This is the top of a sheet feeder's cabinet, 840 x 1,740. Datum: centre of the top face, x across, y rearward.

Frame tubes, 40 wide, run underneath at x ±398 and across at y ±210 and ±847. On top stand two rail beams, 50 x 1,680, at x ±330, and 40 mm posts at (±415, ±340).

A stack lift with a 210 square foot loads the centre with 4 kN. Its lower part, 140 square with a tab to x -80, is lowered through from above.

Screws:
- M8: (±92, ±92); x 133 and 203 at y -620 and 311
- M5: (-260, -490), (-120, -490), (-78, -247), (38, -213); x 416 at y 570, 710, 760 (the last holds an earth lug, which needs bare metal)
- M4: (5, -500), (35, -500)

A 32 grommet goes at (-190, -320). Reducer screws far below, at (±115, ±62), are tightened from above. 30 a year.

Nearly everything here is a hole in a flat plate, so it is one laser-cut S235 sheet, 890 x 1,800, welded to the frame and painted, except for a masked spot 12 across round the earth screw at y 760. It overhangs the cabinet by 25 to 30 all round, which gives the outer posts a full footing.

The thickness is 8. That lets the M8, M5 and M4 threads be cut straight into the plate, with no nuts to hold from inside the cabinet. It also carries the lift: half of 4 kN acts 85 from the nearest cross tube. On a strip about 380 wide that gives 170 N m and 42 MPa.

The centre opening is 168 square with corners of 20. The lift's lower part passes with 14 each side, and its tab with 4. The 210 foot still covers the edge all round.

Four 16 holes let a long hex key reach the reducer's screws. They begin 2 outside the lift's foot, so they stay usable with the lift in place.

The part in OpenSCAD (millimetres):

```openscad
// Deck. The origin is the centre of its underside; the top face, the brief's datum, lies at z = 8.

$fn = 96;
eps = 0.01;

SIDES = [-1, 1];

BOX_BOLTS = [[-70, 0], [70, 0]];  // terminal box and socket alike
EARTH_X = -120;
SOCKET_HOLES = concat(BOX_BOLTS, [[EARTH_X, 0]]);
VALVE_BOLTS = [[-15, 0], [15, 0]];
DECK_W = 890;
DECK_L = 1800;
DECK_T = 8;
GROMMET_HOLE = 32;
DECK_HOLE_AT = [-190, -320];
KEY_HOLE = 16;
DECK_BOX_AT = [-190, -490];
DECK_SOCKET = [416, 640];  // in line with the 40 mm posts, clear of what runs on the rail beams
DECK_VALVE_AT = [20, -500];
DUMP_VALVE_AT = [-20, -230];
DUMP_BOLTS = [[-58, -17], [58, 17]];
SHUTTLE_X = 168;
SHUTTLE_Y = -590;
SHUTTLE_L = 871;
CYL_FOOT_BOLTS = [[-35, 30], [35, 30]];
GUIDE_BOLTS = corners(184, 184);
CROSSHEAD_R = 20;
DECK_OPENING = 168;
WORM_BOLTS = corners(230, 124);

function corners(dx, dy) = [for (sx = SIDES, sy = SIDES) [sx * dx / 2, sy * dy / 2]];

module rounded_rectangle(w, l, r) {
    offset(r = r)
        square([w - 2 * r, l - 2 * r], center = true);
}

module drill(points, d) {
    for (p = points)
        translate([p[0], p[1], -eps])
            cylinder(d = d, h = DECK_T + 2 * eps);
}

module deck() {
    difference() {
        linear_extrude(DECK_T)
            difference() {
                rounded_rectangle(DECK_W, DECK_L, 3);
                rounded_rectangle(DECK_OPENING, DECK_OPENING, CROSSHEAD_R);
            }

        drill([DECK_HOLE_AT], GROMMET_HOLE);

        drill(GUIDE_BOLTS, 8);
        translate([SHUTTLE_X, SHUTTLE_Y, 0])
            rotate([0, 0, 180])
                drill(CYL_FOOT_BOLTS, 8);
        translate([SHUTTLE_X, SHUTTLE_Y + SHUTTLE_L, 0])
            drill(CYL_FOOT_BOLTS, 8);

        drill(WORM_BOLTS, KEY_HOLE);  // a straight key reaches the reducer's screws

        translate(DECK_BOX_AT)
            drill(BOX_BOLTS, 5);
        translate(DUMP_VALVE_AT)
            drill(DUMP_BOLTS, 5);
        translate(DECK_SOCKET)
            rotate([0, 0, -90])
                drill(SOCKET_HOLES, 5);

        translate(DECK_VALVE_AT)
            drill(VALVE_BOLTS, 4);
    }
}

deck();
```
